An optical encoder's glass disc and a small magnet have to turn with a motor shaft, up to 6000 rpm, without play. This hub joins them. Distances in mm run rearward from the hub's front end.

- Shaft: 1:10 taper, 7.94 across at 0, ending at 5.2, with an M3 thread in its end.
- Glass disc: 25 x 1, bore 14.1, lying from 8.7 to 9.7. Its rear face carries the track at radius 10, which must stay visible from behind; the disc is centred optically before it is bonded.
- Ring magnet: 12 outside, 8 inside, 3 long, from 7.5 to 10.5, magnetised across. Its field must reach a sensor behind.
- A reading chip's face stands at 11.2.
- The hub's front 0.5 turns inside a fixed 17 hole.
- 20,000 a year.

The taper removes play and centres the hub each time it is fitted, so bore and disc seat must share one axis. I turn both in one set-up from 6061-T6 bar, then cut the magnet's nest from the other end in a collet. Aluminium leaves the magnet's field alone.

The tapered socket is 5.7 mm deep, 0.5 mm deeper than the shaft's end, so the hub seats on the cone and never bottoms. A 1.8 mm floor behind it takes the M3 screw, whose head lies inside the ring magnet and adds no length.

The disc slides over a 14 mm seat with 0.05 mm all round, for glue and for centring. It rests against a flange 16 mm across and 0.8 mm thick, which stays 2 mm inside the track's radius and 0.7 mm from the chip. The magnet's nest is 12.1 mm wide, again with 0.05 mm for glue.

CAD program (build123d, mm):

```python
"""Disc hub. The solid's z runs rearward from its front end.

SHAFT_END and the sizes that end in _AT are distances behind the motor's mounting face, which lies 128.8 in front of the hub.
"""

from build123d import *

M3_CLEAR = 3.4
GLUE_LINE = 0.05
STUB_D = 8
STUB_TAPER = 1 / 10
STUB_AT = 128.2
SHAFT_END = 134
CODE_DISC_T = 1
CODE_DISC_AT = 137.5
DISC_HUB_AT, DISC_SEAT_D, DISC_HUB_FLANGE_D, DISC_HUB_FLANGE_T = 128.8, 14, 16, 0.8
COUNTER_MAGNET, COUNTER_MAGNET_AT = (12, 8, 3), 136.3  # the head of the hub's stainless screw lies in its bore


def stub_radius(station):
    return (STUB_D - (station - STUB_AT) * STUB_TAPER) / 2


def disc_hub_outside():
    """The disc lies with its track's face against the flange."""
    r, flange, seat = DISC_SEAT_D / 2, DISC_HUB_FLANGE_D / 2, CODE_DISC_AT + CODE_DISC_T - DISC_HUB_AT
    return [(r - 0.3, 0), (r, 0.3), (r, seat), (flange, seat), (flange, seat + DISC_HUB_FLANGE_T)]


def disc_hub_inside():
    socket, floor, nest = SHAFT_END - DISC_HUB_AT + 0.5, COUNTER_MAGNET_AT - DISC_HUB_AT, COUNTER_MAGNET[0] / 2 + GLUE_LINE
    mouth, end = stub_radius(DISC_HUB_AT + 0.3), floor + COUNTER_MAGNET[2]
    return [(mouth + 0.3, 0), (mouth, 0.3), (stub_radius(DISC_HUB_AT + socket), socket), (M3_CLEAR / 2, socket), (M3_CLEAR / 2, floor),
            (nest, floor), (nest, end - 0.3), (nest + 0.3, end)]


points = disc_hub_outside() + disc_hub_inside()[::-1]
rounds = ()

with BuildPart() as solid:
    with BuildSketch(Plane.XZ) as section:
        with BuildLine():
            Polyline(*points, close=True)
        make_face()
        for index, radius in rounds:
            fillet(section.vertices().sort_by_distance((*points[index], 0))[0], radius)
    revolve(section.sketch, Axis.Z)

result = solid.part
```
